A hundred small hinge pins a year join the fingertips of a prosthetic hand to the links behind them. Students must be able to push one in by hand and take it out again.

The hole is 11 mm long, measured from the fork's outer face. It starts with a recess of 6.0 x 3.6 mm, 1.2 mm deep. Then comes a 4.6 mm bore with flats 3.6 mm apart. From 2.5 to 8.5 mm the fork is open, and a tongue 5.4 mm wide with a round 4.6 mm bore turns there. Between 8.5 and 9.5 mm two ledges narrow the bore to 3.8 mm across its wide direction. Behind them it opens to 6.0 x 3.6 mm, up to the far face.

The tongue loads the pin with up to 100 N, square to the flats. Nothing may stand out of the fork on either side.

The pin has to hold itself in and still carry 100 N, so I make it a snap pin. It is PLA, printed solid and lying on a flat, so that the layers run along its prongs.

It is 10.7 mm long, 4.2 mm round and 3.2 mm across flats. A head of 5.6 x 0.9 mm lies in the recess and keeps it from turning. The far end is split, with barbs 4.5 mm across that hold 0.35 mm behind each ledge. The slit is 8.9 mm long. That keeps a 1.35 mm prong to 1.2% strain as it snaps through.

The slit runs through the loaded length, but the load comes square to the flats, so both prongs share it on their 3.2 mm depth. From the cheek's face the moment is 50 N x 1.65 mm = 83 N mm. The prongs are necked there for the ledges; on the 2.9 mm³ that the two have left, that gives 28 MPa.

The head is 0.3 mm thinner than its recess is deep. When the pin is pushed home, the barbs sit at 9.8 mm, 0.3 mm behind the ledges, and the pin can slide back that far. A head of 1.2 mm would then stand 0.3 mm out of the fork; this one comes flush and no further.

CAD program (CadQuery, mm):

```python
"""Finger pin."""

import math
import cadquery as cq

FIT = 0.2  # a side, round pins and slides
PIN_D, PIN_THICK, PIN_PRONG = 4.2, 3.2, 1.35
HEAD_W, HEAD_LONG = 5.6, 1.2  # the head's inner face lies so deep in the fork
HEAD_SUNK = 0.3  # and its outer face so deep, as the pin can slide back that far before its barbs meet the ledges
NECK_LONG = 1.7  # the barbs pass the joint's bore freely, and snap over two flat ledges in the last wall
BARB_OVER, BARB_LONG, BARB_LAND = 0.15, 1.2, 0.55
CATCH = 0.35
SPRINGS_BACK = 0.012  # the strain that PLA bears; it sets the prongs' length
FINGER_W = 11
length = FINGER_W
d = PIN_D
thick = PIN_THICK
prong = PIN_PRONG
catch = CATCH
head_w = HEAD_W
head_long = HEAD_LONG

r, neck, seat = d / 2, d / 2 + BARB_OVER - catch - FIT, length - BARB_LONG
slit = BARB_LONG + math.sqrt(1.5 * prong * catch / SPRINGS_BACK)
pin = (
    cq.Workplane("XY")
    .polyline([
        (0, head_long), (r, head_long), (r, seat), (r + BARB_OVER, seat),
        (r + BARB_OVER, seat + BARB_LAND), (neck, length), (0, length),
    ])
    .close()
    .revolve(360, (0, 0, 0), (0, 1, 0))
    .intersect(cq.Workplane("XY").box(2 * d, 3 * length, thick))
)
head = (
    cq.Workplane("XY", origin=(0, HEAD_SUNK, 0))
    .box(head_w, head_long - HEAD_SUNK, thick, centered=(True, False, True))
)
end = length - slit + r - prong
gap = (
    cq.Workplane("XY")
    .moveTo(prong - r, length)
    .lineTo(prong - r, end)
    .threePointArc((0, length - slit), (r - prong, end))
    .lineTo(r - prong, length)
    .close()
    .extrude(thick, both=True)
)
necks = (
    cq.Workplane("XY")
    .pushPoints([(side * (neck + 1), seat - NECK_LONG / 2) for side in (-1, 1)])
    .rect(2, NECK_LONG)
    .extrude(thick, both=True)
)

result = pin.union(head).cut(gap).cut(necks)
```
